This partition keeps a clean bench's blower room apart from the electrics ahead and the clean air below. Datum: cabinet rear face, underside, mid-width.

Steel walls stand 1,300 mm apart. The work area's roof lies 581 up, from the filter's steel seat, 158 forward. The front plane leans back 7°, from 666 forward at that height to 624 at the top, 920 up. The intake frame starts 570 forward, 8 below the top.

On the front plane: power board 400 right and 140 down, M3 at -90, 20 and 90 by ±55; guard 20 lower, M4 at ±115 by ±90; ballast 300 left and 170 down, M4 at ±83. Under the roof, M4: UV lamp at ±468, 330 forward; LED lamp at ±583, 600 forward.

A rail on the roof, 250 forward, carries 54 N of blower weight; two struts push the front with 150 N each. 600 a year.

Three spaces meet here, and a seam between them could leak dust into the clean air. One sheet therefore forms the roof's front strip, the sloping bulkhead and the work area's ceiling. It is 1.2 mm DC01, laser-cut, bent four times, welded between the walls and powder coated.

Its two ends are flanges. One turns down 15 mm to meet the intake frame, which lies 8 mm below the top. The other turns up 20 mm and lies flat on the filter's seat. The folds also stiffen a thin sheet over its 1,300 mm span.

The electrics sit on the slope, where they face whoever opens the front. Their screws, like the lamps', need more thread than 1.2 mm can hold. So ten 5.4 mm holes take self-clinching M4 nuts, and six of 4.2 mm take standoffs for the board.

Wires pass through two 20 mm and three 8 mm grommet holes. Five 4.8 mm holes hold cable ties.

The model, in build123d:

```python
"""Ceiling. Front of the roof, the sloping bulkhead that carries the electrics, and the work area's ceiling.

z = 0 is the floor, 665 below the cabinet's underside (BASE). The cabinet's rear face is at y = 0, and forward is -y.
"""

from itertools import pairwise
from math import radians, tan
from build123d import *

WIDTH, DEPTH, HEIGHT = 1460, 737, 1585
WALL = 80
INSIDE = WIDTH - 2 * WALL
BASE = 665
CEILING = 1246
SLOPE = 7  # of the front, degrees
T = 1.2
GRILLE_W = 518
GRILLE_Y = -310
SEAT = -158
POWER_HOLES = [(x, y) for x in (-90, 20, 90) for y in (-55, 55)]
GUARD_W = 210
GUARD_L = 220
UV_L = 895
UV_Y = -330
LED_L = 1150
LED_Y = -600
BALLAST_L = 150
CLINCH = {3: 4.2, 4: 5.4, 5: 6.4, 6: 8.7}  # for self-clinching nuts
GROMMET = 20
LEAD_GROMMET = 8
TIE_HOLE = 4.8
SIDES = (1, -1)  # right, left


def front(z):
    return -DEPTH + (z - BASE) * tan(radians(SLOPE))


def on(point, normal, x_dir=None):
    return Plane(point, x_dir=x_dir, z_dir=normal).location


def grid(place, x, y, z=0):
    return [place * Pos(i * x, j * y, z) for i in SIDES for j in SIDES]


FRONT = Pos(0, front(HEIGHT), HEIGHT) * Rot(90 - SLOPE, 0, 0)  # y up the slope, z out of it
HOLDERS = [on((s * (UV_L + 1) / 2, UV_Y, CEILING), (0, 0, -1), (s, 0, 0)) for s in SIDES]
LED = on((0, LED_Y, CEILING), (0, 0, -1), (1, 0, 0))
BALLAST = FRONT * Pos(-300, -170)
HOLDER_HOLE, LED_HOLES, BALLAST_HOLES = Pos(20, 0), [Pos(s * (LED_L / 2 + 8), 0) for s in SIDES], [Pos(s * (BALLAST_L / 2 + 8), 0) for s in SIDES]
LAMP_SCREWS = [h * HOLDER_HOLE for h in HOLDERS] + [LED * p for p in LED_HOLES] + [BALLAST * p for p in BALLAST_HOLES]
LAMP_LEADS = [h * Pos(42, 0) for h in HOLDERS] + [LED * Pos(LED_L / 2 + 30, 0)]
POWER = FRONT * Pos(400, -140)
POWER_SCREWS = [POWER * Pos(p) for p in POWER_HOLES]
GUARD, GUARD_HOLES = POWER * Pos(0, -20), grid(Pos(), GUARD_W / 2 + 10, GUARD_L / 2 - 20)
GUARD_SCREWS = [GUARD * p for p in GUARD_HOLES]
GROMMETS = [FRONT * Pos(p) for p in (((WIDTH - WALL) / 2, -200), (245, -295), (200, -260))]  # to the wall, the blowers and the lamps
TIES = [FRONT * Pos(x, -292) for x in (335, 375, 410, 447, 472)]  # for the lamps, each blower, the outlet and the mains


def holes(places, d, depth=4):
    with Locations(*places):
        Hole(d / 2, depth)


def beside(points, d):
    """The line through the points, moved d to its left."""
    p = [Vector(q) for q in points]
    left = [(b - a).normalized().rotate(Axis.Z, 90) for a, b in pairwise(p)]
    return [q + (u + v) * d / (1 + u.dot(v)) for q, u, v in zip(p, left[:1] + left, left + left[-1:])]


def folded(points, length, plane=Plane.YZ, t=T, radii=None):
    """A sheet bent along the points, with the metal on their left."""
    with BuildPart() as sheet:
        with BuildSketch(plane):
            with BuildLine():
                FilletPolyline(beside(points, t / 2), radius=[r + t / 2 for r in radii or [t] * (len(points) - 2)])
            trace(line_width=t)
        extrude(amount=length / 2, both=True)
    return sheet.part


rim = GRILLE_Y - GRILLE_W / 2 - 1
with BuildPart() as sheet:
    add(folded([(rim, HEIGHT - 15), (rim, HEIGHT), (front(HEIGHT), HEIGHT), (front(CEILING), CEILING), (SEAT, CEILING), (SEAT, CEILING + 20)], INSIDE))
    holes(LAMP_SCREWS + GUARD_SCREWS, CLINCH[4])
    holes(LAMP_LEADS, LEAD_GROMMET)
    holes(POWER_SCREWS, CLINCH[3])
    holes(GROMMETS[1:], GROMMET)
    holes(TIES, TIE_HOLE)

result = sheet.part
```
